A tracked robot needs an outer wall for the front half of its right track. The wall holds the outer ends of two suspension pivots and of the idler's axle. Points are x/z in mm, x rearward and z from the ground; depths are from the wall's inner face.

- Posts end at that face, with screw holes for 2 mm screws at -70.3/36.4, -70.3/45.4, -7.4/35.5 and -7.4/46. The posts are 10 mm wide at the top, which is at z 48.4. When a load slackens the track's upper run, its 4.2 mm horns must still pass over them.
- Pivots of 4 mm at -53.5/23.5 and -1/23.5 reach 2.1 mm past the face. Each carries two arms, 6.6 mm high, with their sides 0.3 mm from the face, hanging 37° down; they must stop there and after 20° of lift, with 42 N on this side.
- The 3 mm idler axle at -91.5/45.5 ends 1 mm short of the face; the idler's hub ends 4.45 mm short. The load here is 35 N. A second position, at -87.5/47.7, serves worn tracks.
- The track's edge runs 1 mm from the face.
- The next wall starts at x 4.8 above z 30.8, and at x 8.8 below.
- Make 100 a year, for dry rooms.

The outer face is plain and all the work is on the inner one, so the skirt is printed in PETG with its outer face on the bed. Stops, ledges and idler boss then rise straight from the wall.

At 3.2 mm the wall has room for blind pivot pockets 2.4 mm deep, which leave 0.8 mm closed outside. The pockets are 4.3 mm wide for a 4 mm pivot, so small errors between posts and pivots don't bind when the four screws are tightened.

The idler boss stands 4.3 mm in, just short of the hub, and has both axle seats. Each pivot has a wedge below and a saddle above, which meet the arms at the two ends of their swing.

The inner edge has a 0.6 mm bevel that leads the track's links in. The rear edge steps at z 30.5, so the whole lobe round the second pivot stays on this piece. A 41 x 11.6 mm slot opens the wall between the posts.

The model, in FreeCAD:

```python
"""Right front skirt."""

import math
import FreeCAD as App
import Part
from FreeCAD import Vector

OUT = Vector(0, 1, 0)
CLEAR = 2.4
GAP = 0.3  # between printed pieces that move
LEAD_IN = 0.3
PLATE = 3.2
BAY = 42  # between side plate and skirt: 1 each side of the track, which its horns keep within 0.75
BAY_BEVEL = 0.6  # leads the links in between plate and skirt
PLATE_TOP = 53.2
PLATE_BOTTOM = 28
LOBE_BOTTOM, LOBE_FOOT, LOBE_ROOT, LOBE_R, LOBE_BLEND = 15, 8.8, 11.1, 7, 6
SEAM_X = 4.5
SEAM_STEP_X = 8.5
SEAM_STEP_Z = 30.5
SKIRT_NOSE = -100
FRONT_SLOT = (-40.8, 40.6, 41, 11.6)
POSTS = [(-70.3, 36.4, 45.4), (-7.4, 35.5, 46), (25.4, 35.7, 44.9)]  # x, lower and upper screw
POST_TOP = 48.4
TAIL_SCREW = (67.5, 42)
POCKET = 2.4  # blind seats in the skirts
LINK_IN = 1.6
GROUSER = 3.2
PIN_Z = GROUSER
BOGIE_X, BOGIE_STEP, PIVOT_D = -53.5, 52.5, 4
BOGIE_XS = [BOGIE_X + k * BOGIE_STEP for k in range(3)]
ARM, ARM_ANGLE, ARM_TRAVEL = 18.2, 37, 20
ARM_H = 6.6
LEG_T = 4
ARM_HALF = BAY / 2 - GAP
LEG_IN = ARM_HALF - LEG_T
WHEEL_R = 7.75
WHEEL_Z = PIN_Z + LINK_IN + WHEEL_R
PIVOT_Z = WHEEL_Z + ARM * math.sin(math.radians(ARM_ANGLE))
STOP_L, STOP_HALF, STOP_TAPER = 4, 4.5, 1
BUMP_FROM, BUMP_TO, BUMP_TOP = 4, 8.8, 6.8  # along the arm, and above the pivot
IDLER = (-91.5, 45.5)
IDLER_AXLE_D, IDLER_AXLE_L, AXLE_BOSS_D, AXLE_BOSS_L = 3, 40, 7, BAY / 2 - LEG_IN
IDLER_SEATS = [IDLER, (IDLER[0] + 4, IDLER[1] + 2.2)]  # the second eases the track by half a link: a worn one is set with it and one link less
SKID_R = 7.3
SKID_W = 4.5
POST_SKID_L = 10


def polar(centre, radius, angle):
    return centre[0] + radius * math.cos(math.radians(angle)), centre[1] + radius * math.sin(math.radians(angle))


def heading(a, b):
    return math.degrees(math.atan2(b[1] - a[1], b[0] - a[0]))


SKIRT_SCREWS = [(x, z) for x, *heights in POSTS for z in heights] + [TAIL_SCREW]
POST_XS = [x for x, *_ in POSTS] + [TAIL_SCREW[0]]
PIVOTS = [(x, PIVOT_Z) for x in BOGIE_XS]


def side_point(point, y):
    """A point of the side view at y: its coordinates are x and z."""
    return Vector(point[0], y, point[1])


def rounded(corners, y):
    """An outline at y through (x, z) or (x, z, corner radius)."""
    points = [side_point(corner, y) for corner in corners]
    arcs, ends = [], []
    for i, corner in enumerate(corners):
        p = points[i]
        if len(corner) < 3:
            arcs.append(None)
            ends.append((p, p))
            continue
        radius = corner[2]
        u = (points[i - 1] - p).normalize()
        v = (points[(i + 1) % len(points)] - p).normalize()
        half = u.getAngle(v) / 2
        tangent = radius / math.tan(half)
        start, end = p + u * tangent, p + v * tangent
        middle = p + (u + v).normalize() * (radius / math.sin(half) - radius)
        arcs.append(Part.Arc(start, middle, end).toShape())
        ends.append((start, end))
    edges = []
    for i, arc in enumerate(arcs):
        if arc:
            edges.append(arc)
        edges.append(Part.LineSegment(ends[i][1], ends[(i + 1) % len(ends)][0]).toShape())
    return Part.Wire(edges)


def rods(places, diameter, y0, y1, lead_in=0):
    """Cylinders along y, as bosses or holes; a lead-in widens the end at y0."""
    way = Vector(0, math.copysign(1, y1 - y0), 0)
    cylinders = []
    for place in places:
        base = side_point(place, y0)
        cylinders.append(Part.makeCylinder(diameter / 2, abs(y1 - y0), base, way))
        if lead_in:
            cylinders.append(Part.makeCone(diameter / 2 + lead_in, diameter / 2, lead_in, base, way))
    return cylinders


def lobe(x):
    """Corners of the lobe round a pivot, from front to rear."""
    return [(x - LOBE_ROOT, PLATE_BOTTOM, LOBE_BLEND), (x - LOBE_FOOT, LOBE_BOTTOM, LOBE_R), (x + LOBE_FOOT, LOBE_BOTTOM, LOBE_R), (x + LOBE_ROOT, PLATE_BOTTOM, LOBE_BLEND)]


FIRST_LOBE = [(BOGIE_X - LOBE_ROOT, 26.6, 4.5), *lobe(BOGIE_X)[1:]]


def bay_wall(corners, way):
    """A plate from y = 0 outward, with a bevel round the face that looks that way, into the bay."""
    wall = Part.Face(rounded(corners, 0)).extrude(OUT * PLATE)
    y = PLATE if way > 0 else 0
    return wall.makeChamfer(BAY_BEVEL, [e for e in wall.Edges if abs(e.CenterOfMass.y - y) < 1e-5])


def idler_boss(y, way):
    """Both blind seats of the idler's axle"""
    face = y + way * AXLE_BOSS_L
    depth = (IDLER_AXLE_L - BAY) / 2 + AXLE_BOSS_L + GAP
    a, b = IDLER_SEATS
    angle = heading(a, b)
    a1, a2, a3 = (side_point(polar(a, AXLE_BOSS_D / 2, angle + turn), y) for turn in (90, 180, 270))
    b1, b2, b3 = (side_point(polar(b, AXLE_BOSS_D / 2, angle + turn), y) for turn in (-90, 0, 90))
    slot = Part.Wire([
        Part.Arc(a1, a2, a3).toShape(),
        Part.LineSegment(a3, b1).toShape(),
        Part.Arc(b1, b2, b3).toShape(),
        Part.LineSegment(b3, a1).toShape(),
    ])
    boss = Part.Face(slot).extrude(Vector(0, way * AXLE_BOSS_L, 0))
    return boss.cut(rods(IDLER_SEATS, IDLER_AXLE_D + 0.25, face, face - way * depth, 0.2))


def wedge(half, y, lower=0):
    """The outline under a pivot that both arms hang on."""
    apex = (ARM_H / 2 + 0.02 + lower) / math.cos(math.radians(ARM_ANGLE))
    shoulder, foot = apex + half * math.tan(math.radians(ARM_ANGLE)), LOBE_BOTTOM - PIVOT_Z
    return rounded([(0, -apex), (-half, -shoulder), (-half, foot), (half, foot), (half, -shoulder)], y)


def arm_stops(xs, y, way):
    """Under each pivot the wedge, tapered at its end to go in between the arms, and above it the saddle that ends their travel."""
    rise = ARM_TRAVEL - ARM_ANGLE
    near, far = (polar(polar((0, 0), along, rise), ARM_H / 2 + 0.02, rise + 90) for along in (BUMP_FROM, BUMP_TO))
    saddle = [(2, ARM_H / 2 + 0.7), near, far, (far[0], BUMP_TOP)]
    root = -way * BAY_BEVEL

    tip = Part.makeLoft([
        wedge(STOP_HALF, way * (STOP_L - STOP_TAPER)),
        wedge(STOP_HALF - STOP_TAPER, way * STOP_L, BAY_BEVEL),
    ], True, True)
    body = Part.Face(wedge(STOP_HALF, root)).extrude(Vector(0, way * (BAY_BEVEL + STOP_L - STOP_TAPER), 0))
    # the foot ends level with the bevel of the lobe
    below = Part.makeBox(4 * STOP_HALF, 4 * STOP_L, 1 + BAY_BEVEL, Vector(-2 * STOP_HALF, -2 * STOP_L, LOBE_BOTTOM - PIVOT_Z - 1))
    under = body.fuse(tip).removeSplitter().cut(below)

    # saddle
    outline = rounded([*saddle, *[(-x, z) for x, z in reversed(saddle)]], root)
    above = Part.Face(outline).extrude(Vector(0, way * (BAY_BEVEL + STOP_L), 0))
    return [part.translated(Vector(x, y, PIVOT_Z)) for x in xs for part in (under, above)]


def post_skids(xs, foot, y0, y1):
    """Arches that carry the edges of the upper run when a load slackens it, so that its horns pass over the posts"""
    half = POST_SKID_L / 2
    shoulder = PLATE_TOP - SKID_R + math.sqrt(SKID_R**2 - half**2)
    arches = []
    for x in xs:
        left, right = Vector(x - half, y0, shoulder), Vector(x + half, y0, shoulder)
        outline = Part.Wire([
            Part.Arc(left, Vector(x, y0, PLATE_TOP), right).toShape(),
            *Part.makePolygon([right, Vector(x + half, y0, foot), Vector(x - half, y0, foot), left]).Edges,
        ])
        arches.append(Part.Face(outline).extrude(Vector(0, y1 - y0, 0)))
    return arches


def make_right_front_skirt():
    """y = 0 on the inner face."""
    nose = [(SKIRT_NOSE, PLATE_TOP, 8), (SKIRT_NOSE, 38.6, 8.5)]
    outline = [*nose, *FIRST_LOBE, *lobe(BOGIE_XS[1])[:2], (SEAM_STEP_X, LOBE_BOTTOM, LOBE_R), (SEAM_STEP_X, SEAM_STEP_Z), (SEAM_X, SEAM_STEP_Z), (SEAM_X, PLATE_TOP)]
    x, z, length, height = FRONT_SLOT
    slot = rounded([(x + i * length / 2, z + k * height / 2, 3.5) for i, k in ((-1, -1), (1, -1), (1, 1), (-1, 1))], -1)

    skirt = bay_wall(outline, -1)
    skirt = skirt.cut(Part.Face(slot).extrude(OUT * (PLATE + 2)))
    skirt = skirt.fuse([
        *arm_stops(BOGIE_XS[:2], 0, -1),
        *post_skids(POST_XS[:2], POST_TOP + GAP, BAY_BEVEL, -SKID_W),
        idler_boss(0, -1),
    ]).removeSplitter()
    skirt = skirt.cut([
        *rods(PIVOTS[:2], PIVOT_D + GAP, 0, POCKET, LEAD_IN),
        *rods(SKIRT_SCREWS[:4], CLEAR, 0, PLATE),
    ])
    return skirt.removeSplitter()


result = make_right_front_skirt()
Part.show(result)
```
